- Closes the battery bay in the back of a toy robot, flush with the shell. 100,000 a year.
- Datum: the cell's axis, at mid-width; y up, depth inward from the shell's outer face.
- Recess, 1.6 deep: x ±35.7, y −11.7 to 12.2, with two ears 10.8 wide at x ±26 that rise to y 20.9.
- Steel M2.5 nuts at (±26, 15.5), 7.5 deep; before each a pocket 8.8 across and 3.9 deep, then room for a washer 5 × 0.5.
- Below the recess the wall is 2.2 thick. Behind it, at x ±20, are two rooms 12.5 wide that reach 2.3 down; pockets 13 wide and 5.1 deep lead into them.
- Cell: 18.6 across, 67 long, axis 11.1 deep. Foam presses it lightly outward. Its bay opens through the recess's floor: x ±34, y ±9.6.
- Opens only with a tool; screws (head 4.9 × 2.2, waisted below it) must stay with the door.
- Indoor use by children.

Four screws would hold the door, but two are enough if its lower edge hooks in. Two tongues, 12 wide and 1.6 thick, reach about 2 mm under the shell's wall; the door is hooked in at a slant and swung shut.

It is moulded in ABS, 1.6 thick to fill the recess. Such a thin plate, 71 wide, would bow under the cell's push, so two ribs 60 long stand 3 mm high inside it. They lie 8.2 mm above and below the cell's axis, where its round side falls away, and clear it by about 0.7 mm.

Each ear has a cup 8 mm across whose floor meets the boss behind it at 3.9 deep. The screw's head lies 2.3 deep in the cup, so it doesn't stand out. The hole is 2.9 mm: the thread passes, but a 5 mm washer on the screw's waist doesn't, and the screw stays in the door.

The model, in build123d:

```python
"""Cell door. Hooked in along its lower edge and screwed along its upper one.
Y is measured from the floor under the robot, so the cell's axis lies at y = CELL_Y; Z is the depth inward from the outer face."""

import math
from build123d import *

SHELL = 2.2
DRAFT = 0.7
CLEARANCE = 2.9
HEAD_ROOM = 5.4
WELL_BOSS = 8.0
CELL_Y = 243
DOOR, DOOR_SINK, DOOR_SCREWS = 1.6, 2.3, [(26, 258.5), (-26, 258.5)]
DOOR_EDGE = 231.5
DOOR_TONGUES = (-20, 20)
DOOR_TONGUE = (12, 2.3)


def tan(degrees):
    return math.tan(math.radians(degrees))


def both_sides(half):
    """A symmetric outline from its half at x >= 0."""
    return [*half, *((-x, y) for x, y in reversed(half) if x)]


def polygon_offset(points, by):
    """The polygon with each side moved outward."""
    turn = math.copysign(1, sum(a[0] * b[1] - b[0] * a[1] for a, b in zip(points, [*points[1:], points[0]])))
    out = []
    for before, p, after in zip([points[-1], *points[:-1]], points, [*points[1:], points[0]]):
        u, v = (Vector(*p) - Vector(*before)).normalized(), (Vector(*after) - Vector(*p)).normalized()
        shift = Vector(u.Y + v.Y, -u.X - v.X) * (turn * by / (1 + u.dot(v)))
        out.append((p[0] + shift.X, p[1] + shift.Y))
    return out


def outline(points, z, radius=0.0, grow=0.0):
    """A closed polygon with rounded corners at height z, grown outward."""
    moved = [Vector(x, y, z) for x, y in polygon_offset(points, grow)]
    if not radius:
        return Wire.make_polygon(moved)
    turn = sum(a.cross(b).Z for a, b in zip(moved, [*moved[1:], moved[0]]))
    arcs = []
    for before, p, after in zip([moved[-1], *moved[:-1]], moved, [*moved[1:], moved[0]]):
        u, v = (before - p).normalized(), (after - p).normalized()
        half = math.acos(u.dot(v)) / 2
        r = max(radius + (grow if v.cross(u).Z * turn > 0 else -grow), 0.3)
        leg = min(r / math.tan(half), 0.47 * (before - p).length, 0.47 * (after - p).length)
        arcs.append((p + u * leg, p + (u + v).normalized() * (leg * (1 - math.sin(half)) / math.cos(half)), p + v * leg))
    return Wire([e for a, b in zip(arcs, [*arcs[1:], arcs[0]]) for e in (Edge.make_three_point_arc(*a), Edge.make_line(a[2], b[0]))])


def prism(points, z0, z1, radius=0.0, grow=0.0, draft=DRAFT):
    """A drafted extrusion of a rounded polygon: true to size at z0, it narrows toward z1."""
    if not draft:
        return Solid.extrude(Face(outline(points, z0, radius, grow)), (0, 0, z1 - z0))
    return Solid.make_loft([outline(points, z0, radius, grow), outline(points, z1, radius, grow - abs(z1 - z0) * tan(draft))], ruled=True)


def oblong(x0, x1, y0, y1):
    return [(x0, y0), (x1, y0), (x1, y1), (x0, y1)]


def turned(profile, at=(0, 0)):
    """A profile of (radius, z) revolved about an axis along Z."""
    return Solid.revolve(Face(Wire.make_polygon([(r, 0, z) for r, z in profile])), 360, Axis.Z).rotate(Axis.Z, 37).translate((*at, 0))


def post(at, d, z0, z1, draft=DRAFT):
    """A drafted cylinder: d across at z0, it narrows toward z1; with a negative draft it widens."""
    return turned([(0, z0), (d / 2, z0), (d / 2 - abs(z1 - z0) * tan(draft), z1), (0, z1)], at)


def cut(*tools):
    add(list(tools), mode=Mode.SUBTRACT)


DOOR_OUTLINE = both_sides([(35.5, DOOR_EDGE), (35.5, 255), (31.2, 255), (31.2, 263.7), (20.8, 263.7), (20.8, 255)])
DOOR_SEAT = DOOR + DOOR_SINK                  # where a door's sunk cup meets its boss


def tongue(x, low, high):
    return oblong(x - DOOR_TONGUE[0] / 2, x + DOOR_TONGUE[0] / 2, low, high)


def flush_door(points, screws, *ribs):
    """Its outer face is at z = 0, and its screws' heads are sunk in cups."""
    with BuildPart() as door:
        add([prism(points, DOOR, 0, 1.5), *(post(at, WELL_BOSS, DOOR - 0.1, DOOR_SEAT) for at in screws), *ribs])
        cut(*(tool for at in screws for tool in (post(at, HEAD_ROOM, DOOR_SINK, -1, -DRAFT), post(at, CLEARANCE, 1, DOOR_SEAT + 1, 0))))
    return door.part


ribs = [prism(oblong(-30, 30, y - 0.6, y + 0.6), DOOR - 0.1, DOOR + 3) for y in (CELL_Y - 8.2, CELL_Y + 8.2)]
roots = [prism(tongue(x, DOOR_EDGE, DOOR_EDGE + 3.2), DOOR - 0.1, DOOR_SEAT, draft=0) for x in DOOR_TONGUES]
tongues = [prism(tongue(x, DOOR_EDGE - DOOR_TONGUE[1], DOOR_EDGE + 1), SHELL + 0.1, DOOR_SEAT, draft=0) for x in DOOR_TONGUES]

result = flush_door(DOOR_OUTLINE, DOOR_SCREWS, *ribs, *roots, *tongues)
```
